A misting robot's upright pipe stands on the tank's lid and must come off by hand for filling.

- Datum: lid's top face, on the pipe's axis.
- Pipe: PVC, 72 mm outside, 68 bore, 470 long; its lower end is at z = −4. It stays with this part for good, and carries a 0.2 kg head at its upper end.
- Lid: ABS, 3 mm thick, with a 78.5 mm hole. It rests on the tank's rim alone, some 130 mm out. It has no fastening of its own and must be held down too.
- Tank: a chimney of 63 mm bore, with a 2.5 mm wall, ends at z = −7.5. Inside its mouth are four lugs, 36 degrees wide and 90 apart, from radius 28 to the wall and 3 mm thick.
- Fog at 22 m³/h comes up through it, and condensate runs back.
- Load: a 20 N knock at the pipe's upper end, 0.5 m up.
- Disinfectant mist; wiped daily.
- 1,000 a year.

One twist should free both pipe and lid. A spigot therefore passes through the lid and carries four lugs that turn 45 degrees under the chimney's own. A stop ends the turn, and a 0.6 mm detent keeps it there. The lugs hold the skirt down on the lid.

The part's floor stands 0.5 mm above the chimney's rim, and only the lid keeps it up there. Some 3 N bend the lid down by 0.3 mm, while pipe, head and part weigh 5 N, so detents of 0.3 mm would sink clear of the chimney's lugs. At 0.6 mm they still catch by 0.1 when the floor lies on the rim, and the lugs spring by that much as they click past. Their sides lean 50 degrees, since at 60 they would end in a point at 0.58 mm. Mouldings can vary by 0.1 mm too, so the detents' hollows in the mould are deepened until the first mouldings click and still turn by hand.

The skirt is 104 mm square with round corners. A 20 N knock gives 10 N m. The lid gives way under the skirt's edge, so the part tips until its floor lands on the chimney's rim, 34 mm out. The far lug, 64 mm from there, then pulls 10,000 / 64 = 156 N. Its root is about 22 × 3 mm, and the pull acts 2 mm out from it, so it bends at some 9 MPa.

The pipe stands 30 mm deep in a socket that widens from 72.4 mm at its foot to 73, which leaves 0.2 to 0.5 mm all round for adhesive. The spigot's bore is 50 mm, so the fog passes at 3 m/s.

It is moulded in ABS. Openings in the socket's floor let pins of the mould reach the lugs' upper faces, so no slides are needed.

CAD program (CadQuery, mm):

```python
"""Collar. A skirt round the pipe's socket. Its spigot twists under the lugs of the tank's chimney, and so holds mast and lid down."""

import math
import cadquery as cq


def tan(degrees):
    return math.tan(math.radians(degrees))


WALL = 3
THIN_WALL = 2.5
DRAFT = 1
TOP_Z = 738
COLLAR_W, COLLAR_R, COLLAR_H, COLLAR_LIP = 104, 32, 23, 3
PIPE_D = 72
PIPE_Z = 734
COLLAR_SOCKET_R = 38.5
PIPE_SEAT_R = PIPE_D / 2 + 0.2  # bonded with a gap-filling adhesive; it takes a pipe 0.3 over size
CHIMNEY_TOP, SPIGOT_R, LUGS, LUG_ARC, LUG_T = PIPE_Z - WALL - 0.5, 27.6, 4, 36, 3  # the mast's bayonet
BAYONET_TURN, LUG_Z, DETENT_H = 180 / LUGS, CHIMNEY_TOP - LUG_T, 0.6  # the detent is 0.1 higher than the part can sink
CHIMNEY_D = 63


def rounded_square(w, r, z):
    return cq.Sketch().rect(w, w).vertices().fillet(r).moved(cq.Location(cq.Vector(0, 0, z)))


def collar_cone(inset=0):
    w, r, top = COLLAR_W - 2 * inset, COLLAR_R - inset, PIPE_D + 7 - 2 * inset
    return (
        cq.Workplane()
        .placeSketch(
            rounded_square(w, r, 0),
            rounded_square(w - 0.15, r, 3),
            rounded_square(top, top / 2 - 1, COLLAR_H),
        )
        .loft(ruled=True)
    )


def sector(r0, r1, top, bottom, arc, start):
    """Part of a ring, which narrows downward on all sides."""

    def outline(plane, inset):
        inner, outer = r0 + inset, r1 - inset

        def at(r, share):
            angle = math.radians(start + arc * share) + (1 - 2 * share) * math.asin(inset / r)
            return r * math.cos(angle), r * math.sin(angle)

        return (
            plane.moveTo(*at(inner, 0))
            .lineTo(*at(outer, 0))
            .threePointArc(at(outer, 0.5), at(outer, 1))
            .lineTo(*at(inner, 1))
            .threePointArc(at(inner, 0.5), at(inner, 0))
            .close()
        )

    upper = outline(cq.Workplane(origin=(0, 0, top)), 0)
    return outline(upper.workplane(offset=bottom - top), (top - bottom) * tan(DRAFT)).loft()


r, seat, top = PIPE_D / 2, PIPE_Z - TOP_Z, COLLAR_H + COLLAR_LIP
lug, bore = LUG_Z - TOP_Z, SPIGOT_R - THIN_WALL
socket = [(r + 0.9, top), (r + 0.5, top - 0.8), (PIPE_SEAT_R, seat), (bore, seat), (bore - 0.2, lug - LUG_T), (SPIGOT_R - 0.15, lug - LUG_T),
          (SPIGOT_R, seat - WALL), (COLLAR_SOCKET_R, seat - WALL), (COLLAR_SOCKET_R + 0.3, COLLAR_H), (COLLAR_SOCKET_R + 0.2, top)]
socket_body = (
    cq.Workplane("XZ")
    .polyline(socket)
    .close()
    .revolve(360, (0, 0), (0, 1))
    .faces(">Z")
    .edges(cq.selectors.RadiusNthSelector(-1))
    .fillet(0.8)
)

hollow = collar_cone(THIN_WALL).intersect(
    cq.Workplane().box(COLLAR_W, COLLAR_W, COLLAR_H - 5, centered=(True, True, False))
)
collar = (
    collar_cone()
    .cut(hollow)
    .cut(cq.Workplane().circle(COLLAR_SOCKET_R - 0.5).extrude(COLLAR_H, both=True))
    .union(socket_body)
)

# Each lug has a stop at one end and a detent at the other
for k in range(LUGS):
    collar = collar.union(
        sector(SPIGOT_R - 1, CHIMNEY_D / 2 - 0.35, seat - WALL, lug - LUG_T, BAYONET_TURN, (2 * k - 0.5) * BAYONET_TURN)
    )

# Openings in the socket's floor, through which the mould forms the lugs
window_arc = (BAYONET_TURN + LUG_ARC) / 2 + 1.5
for k in range(LUGS):
    collar = collar.cut(
        sector(SPIGOT_R - 0.4, CHIMNEY_D / 2, seat, lug, window_arc, (2 * k - 0.5) * BAYONET_TURN - 1)
    )

detent = cq.Solid.makeCone(1, 1 - DETENT_H * tan(50), DETENT_H)
detents = (
    cq.Workplane(origin=(0, 0, lug))
    .polarArray((SPIGOT_R + CHIMNEY_D / 2) / 2, -(BAYONET_TURN + LUG_ARC) / 4, 360, LUGS)
    .eachpoint(lambda loc: detent.moved(loc), True)
)

result = collar.union(detents)
```
